The head is the robot's last tilting link. It swings ±122.5 degrees on the neck and carries the tool's reducer.

Origin: wrist centre; x toward the tool, y along the tilt axis. The neck's hub fills y = -62 to 67, 112 mm across, with a 132 mm flange at the -y end; the neck behind it is 100 mm high.

At y = -92 the tilt reducer bolts on: pilot 150 mm, twelve M8 on 178 mm. Opposite, two 50 mm bearing sleeves enter from y = 92, at x = 0 and 104, with a 12 mm gear pin midway. The first sleeve also supports the head in the neck. Each sleeve is held by four M5 on 65 mm. An oil-tight cover over the gears bolts to the same face with eight M5: four round the outer half of each sleeve, 60 degrees apart and 48 mm from its axis. At x = 180 the tool's reducer bolts on: pilot 130 mm reaching back to x = 135, sixteen M6 on 144 mm. Each reducer brings a 6 mm dowel on its screw circle, the tilt reducer's toward +z and the tool reducer's toward +y.

Loads: 5100 N at x = 215, 3600 N m tilting. Oil inside. 300 a year.

Held on one side only, the head would hang all its load on the tilt reducer. So it is a fork: a 20 mm cheek for the reducer and a 22 mm one for the sleeves, with the neck between. Ductile iron is stiff and tough enough for hard stops, and sand casting forms the throat and inner rooms with cores.

The throat decides the swing. Its wedge-shaped floor starts about 68 mm from the tilt axis and slopes away toward the tool on both sides. At 122.5 degrees the neck lies along one flank, whose surface is 54 mm from the neck's centreline, so about 4 mm stays free.

In front a 165 mm round nose holds the tool's reducer, with room behind it for the gears that turn the drive forward.

Seats are milled from 3 mm of stock. Twelve M8 at 31 kN hold the reducer with 12 x 31,000 x 0.15 x 0.089 = 4970 N m by friction, above 3600. A plug in the near cheek serves the oil.

The part in CadQuery (millimetres):

```python
"""Head."""

import math
import cadquery as cq

RANGES = {"J5": [-122.5, 122.5]}
STOCK, DRAFT = 3, 2  # machining stock and draft of the castings
LEAD = 0.5  # lead-in chamfer
PITCH = {3: 0.5, 4: 0.7, 5: 0.8, 6: 1, 8: 1.25, 10: 1.5, 12: 1.75, 16: 2, 20: 2.5}
TAP_DRILL = {3: 2.5, 4: 3.3, 5: 4.2, 6: 5, 8: 6.8, 10: 8.5, 12: 10.2, 16: 14, 20: 17.5}
POINT = 0.36
BIG_POINT = 0.6
WRIST_DOWEL = 6
NECK_FLANGE_D = 132
DISC_D, DISC_Y, CHEEK_INNER, FAR_CHEEK_Y, FAR_CHEEK_R = 205, -92, (-72, 70), 92, 58
HEAD_ROWS = [(10, -101, 101, 88, 80, 10), (60, -95, 95, 88, 80, 12), (110, -86, 86, 87, 80, 20), (140, -81, 81, 84, 79, 52), (168, -78, 78, 78, 78, 75)]
NOSE_D, NOSE_X, THROAT_CLEAR = 165, 180, 54
OVAL_AT = (126, 12)
OVAL_SIZE = (68, 42)
J5_PILOT_D = 150
J5_CASE_CIRCLE = 178
J6_PILOT_D = 130
J6_CASE_CIRCLE = 144
J6_X = (135, 197)
WRIST_MODULE = 2
CROSS_TEETH = 26
CROSS_X = 2 * WRIST_MODULE * CROSS_TEETH
SLEEVE_D = 50
SLEEVE_END = 36
SLEEVE_CIRCLE = 65
GEAR_COVER_SCREW_R = 48
BEARINGS = {"6201": (12, 32, 10)}


def near(x=0, y=0, z=0):
    return cq.Plane((x, y, z), (1, 0, 0), (0, -1, 0))


def far(x=0, y=0, z=0):
    return cq.Plane((x, y, z), (1, 0, 0), (0, 1, 0))


def fore(x=0, y=0, z=0):
    return cq.Plane((x, y, z), (0, 1, 0), (1, 0, 0))


def polar(r, angle, centre=(0, 0)):
    return centre[0] + r * math.cos(math.radians(angle)), centre[1] + r * math.sin(math.radians(angle))


def circle_of(d, count, centre=(0, 0)):
    """Evenly spaced spots, half a pitch off the x axis."""
    return [polar(d / 2, (k + 0.5) * 360 / count, centre) for k in range(count)]


def lean(height):
    """How far a drafted wall draws in."""
    return abs(height) * math.tan(math.radians(DRAFT))


def turned(profile, at, spots=((0, 0),)):
    """Revolves (radius, height) points about the normal of a plane, at each spot."""
    solid = cq.Workplane("XZ").polyline(profile).close().revolve(360, (0, 0, 0), (0, 1, 0)).val()
    return cq.Workplane(at).pushPoints(list(spots)).eachpoint(lambda place: solid.moved(place), True)


def boss(r, height, at):
    """A round cast boss with draft; r holds at its top."""
    return turned([(0, 0), (r + lean(height), 0), (r, height), (0, height)], at)


def even(rows, count):
    """Rows at even steps, on curves that pass through the given ones and never overshoot them."""
    steps = [math.hypot(b[0] - a[0], max(abs(v - u) for u, v in zip(a[1:], b[1:]))) for a, b in zip(rows, rows[1:])]
    rates = [[(v - u) / h for u, v in zip(a, b)] for a, b, h in zip(rows, rows[1:], steps)]
    slopes = [rates[0], *([2 * p * q / (p + q) if p * q > 0 else 0 for p, q in zip(a, b)] for a, b in zip(rates, rates[1:])), rates[-1]]
    starts, out = [sum(steps[:k]) for k in range(len(steps) + 1)], []
    for i in range(count):
        s = i * starts[-1] / (count - 1)
        k = max(j for j in range(len(steps)) if starts[j] <= s)
        t, h = (s - starts[k]) / steps[k], steps[k]
        out.append([(1 + 2 * t) * (1 - t) ** 2 * a + t * (1 - t) ** 2 * h * p + t * t * (3 - 2 * t) * b + t * t * (t - 1) * h * q
                    for a, b, p, q in zip(rows[k], rows[k + 1], slopes[k], slopes[k + 1])])
    return out


def slab_section(at, low, high, left, right, r):
    """A rounded oblong whose top and bottom fall away from the parting, x = 0, by the draft."""
    a, mid, end = math.radians(DRAFT), math.pi / 4, math.pi / 2

    def point(side, way, t):
        reach, edge = right if side > 0 else left, high if way > 0 else low
        straight = max(reach - r, 1)
        radius = reach - straight
        drop = straight * math.tan(a) + radius / math.cos(a)
        return side * (straight + radius * math.sin(t)), edge - way * (drop - radius * math.cos(t))

    return (
        cq.Workplane(at)
        .moveTo(0, high)
        .lineTo(*point(1, 1, a))
        .threePointArc(point(1, 1, mid), point(1, 1, end))
        .lineTo(*point(1, -1, end))
        .threePointArc(point(1, -1, mid), point(1, -1, a))
        .lineTo(0, low)
        .lineTo(*point(-1, -1, a))
        .threePointArc(point(-1, -1, mid), point(-1, -1, end))
        .lineTo(*point(-1, 1, end))
        .threePointArc(point(-1, 1, mid), point(-1, 1, a))
        .close()
        .val()
    )


def flowing(rows, count):
    """Lofts a link through its rows."""
    sections = [slab_section(fore(x), *sizes) for x, *sizes in even(rows, count)]
    return cq.Workplane(obj=cq.Solid.makeLoft(sections))


def bore(at, d, depth):
    """A finished bore with a lead-in. at: its mouth."""
    return turned([(0, 1), (d / 2 + LEAD, 1), (d / 2 + LEAD, 0), (d / 2, -LEAD), (d / 2, -depth), (0, -depth)], at)


def drilled(at, spots, d, depth, point=POINT):
    return turned([(0, 0.5), (d / 2, 0.5), (d / 2, -depth), (0, -depth - point * d / 2)], at, spots)


def through(at, spots, d, depth):
    return drilled(at, spots, d, depth + 1, 0)


def tapped(at, spots, size, depth, fine=0):
    core = (size - fine if fine else TAP_DRILL[size]) / 2
    end = depth + 3 * (fine or PITCH[size])
    return turned([(0, 0.5), (size / 2, 0.5), (size / 2, -depth), (core, -depth), (core, -end), (0, -end - POINT * core)], at, spots)


def dowel_hole(at, spot, d):
    return drilled(at, [spot], d, d + 1, BIG_POINT)


CROSS_SPOTS = [(0, 0), (CROSS_X, 0)]


def cheek(r, at):
    """The outline of the far cheek, round both shafts."""
    return cq.Workplane(at).center(CROSS_X / 2, 0).slot2D(CROSS_X + 2 * r, 2 * r)


def head_outside():
    casting = (
        flowing(HEAD_ROWS, count=9)
        .union(boss(DISC_D / 2, STOCK - DISC_Y, near()))
        .union(boss(DISC_D / 2, 20, far()))
        .union(cq.Workplane(fore(CROSS_X)).circle(NOSE_D / 2).extrude(NOSE_X + STOCK - CROSS_X))
        .union(cheek(FAR_CHEEK_R + lean(FAR_CHEEK_Y + STOCK), far()).extrude(FAR_CHEEK_Y + STOCK, taper=DRAFT))
        .union(
            cq.Workplane(near(OVAL_AT[0], -65, OVAL_AT[1]))
            .slot2D(OVAL_SIZE[0] + 2, OVAL_SIZE[1] + 2, 90)
            .extrude(STOCK - DISC_Y - 65, taper=DRAFT)
        )
    )
    # the disc, the far cheek and the nose are milled flat
    milled = cq.Workplane(near(y=FAR_CHEEK_Y)).rect(2 * NOSE_X, 2 * NOSE_X).extrude(FAR_CHEEK_Y - DISC_Y)
    return casting.intersect(milled)


def head_throat():
    """The room between the cheeks, in which the neck swings."""
    swing = math.radians(180 - RANGES["J5"][1])
    apex, reach = THROAT_CLEAR / math.sin(swing), 125
    flank = apex + reach / math.tan(swing)
    return (
        cq.Workplane(far(y=CHEEK_INNER[0]))
        .polyline([(-130, -reach), (flank, -reach), (apex, 0), (flank, reach), (-130, reach)])
        .close()
        .extrude(170)
        .edges(cq.selectors.NearestToPointSelector((apex, CHEEK_INNER[0] + 85, 0)))
        .fillet(20)
        .cut(cheek(FAR_CHEEK_R + lean(FAR_CHEEK_Y + STOCK - CHEEK_INNER[1]) + 1.2, far(y=CHEEK_INNER[1])).extrude(50))
        .union(cq.Workplane(far(y=CHEEK_INNER[0])).circle(NECK_FLANGE_D / 2 + 4).extrude(-22 - CHEEK_INNER[0]))
        .union(cq.Workplane(far(y=DISC_Y - 30)).circle(J5_PILOT_D / 2 - STOCK).extrude(CHEEK_INNER[0] + 1 - DISC_Y + 30))
    )


def head_room():
    shaft = [(0, -27), (27, -27), (27, SLEEVE_END + 12), (SLEEVE_D / 2 - STOCK, SLEEVE_END + 16), (SLEEVE_D / 2 - STOCK, FAR_CHEEK_Y + 30), (0, FAR_CHEEK_Y + 30)]
    return (
        turned(shaft, far(CROSS_X))
        .faces("<Y")
        .edges()
        .fillet(6)
        .union(cq.Workplane(fore(CROSS_X)).circle(25).extrude(J6_X[0] + 5 - CROSS_X))
    )


HEAD_J5_FACE = near(y=DISC_Y)
HEAD_FAR_FACE = far(y=FAR_CHEEK_Y)
NOSE_FACE = fore(NOSE_X)
J5_CASE_SPOTS = circle_of(J5_CASE_CIRCLE, 12)
SLEEVE_SPOTS = [p for centre in CROSS_SPOTS for p in circle_of(SLEEVE_CIRCLE, 4, centre)]
GEAR_COVER_SPOTS = [polar(GEAR_COVER_SCREW_R, a + turn, centre) for centre, turn in zip(CROSS_SPOTS, (180, 0)) for a in (-90, -30, 30, 90)]
HEAD_PLUG_SPOT = (OVAL_AT[0] - 2, 0)

head = head_outside().cut(head_throat()).cut(head_room())

# pilots and sleeve seats
head = (
    head.cut(bore(HEAD_J5_FACE, J5_PILOT_D, CHEEK_INNER[0] - DISC_Y + 0.5))
    .cut(bore(far(0, FAR_CHEEK_Y), SLEEVE_D, FAR_CHEEK_Y - CHEEK_INNER[1] + 1))
    .cut(bore(far(CROSS_X, FAR_CHEEK_Y), SLEEVE_D, FAR_CHEEK_Y - SLEEVE_END - 11))
    .cut(bore(NOSE_FACE, J6_PILOT_D, NOSE_X - J6_X[0] + 0.5))
)

# screw holes, idler shaft, oilway and dowels
head = (
    head.cut(through(HEAD_J5_FACE, J5_CASE_SPOTS[1:-1], 8, CHEEK_INNER[0] - DISC_Y))
    .cut(tapped(HEAD_J5_FACE, J5_CASE_SPOTS[::11], 8, CHEEK_INNER[0] - DISC_Y))
    .cut(tapped(NOSE_FACE, circle_of(J6_CASE_CIRCLE, 16), 6, 13))
    .cut(tapped(HEAD_FAR_FACE, SLEEVE_SPOTS, 5, 14))
    .cut(tapped(HEAD_FAR_FACE, GEAR_COVER_SPOTS, 5, 13))
    .cut(through(HEAD_FAR_FACE, [(CROSS_X / 2, 0)], BEARINGS["6201"][0], FAR_CHEEK_Y - CHEEK_INNER[1]))
    .cut(tapped(HEAD_J5_FACE, [HEAD_PLUG_SPOT], 12, 10, fine=1.5))
    .cut(drilled(HEAD_J5_FACE, [HEAD_PLUG_SPOT], 8, 76))
    .cut(dowel_hole(HEAD_J5_FACE, (0, J5_CASE_CIRCLE / 2), WRIST_DOWEL))
    .cut(dowel_hole(NOSE_FACE, (J6_CASE_CIRCLE / 2, 0), WRIST_DOWEL))
)

result = head
```
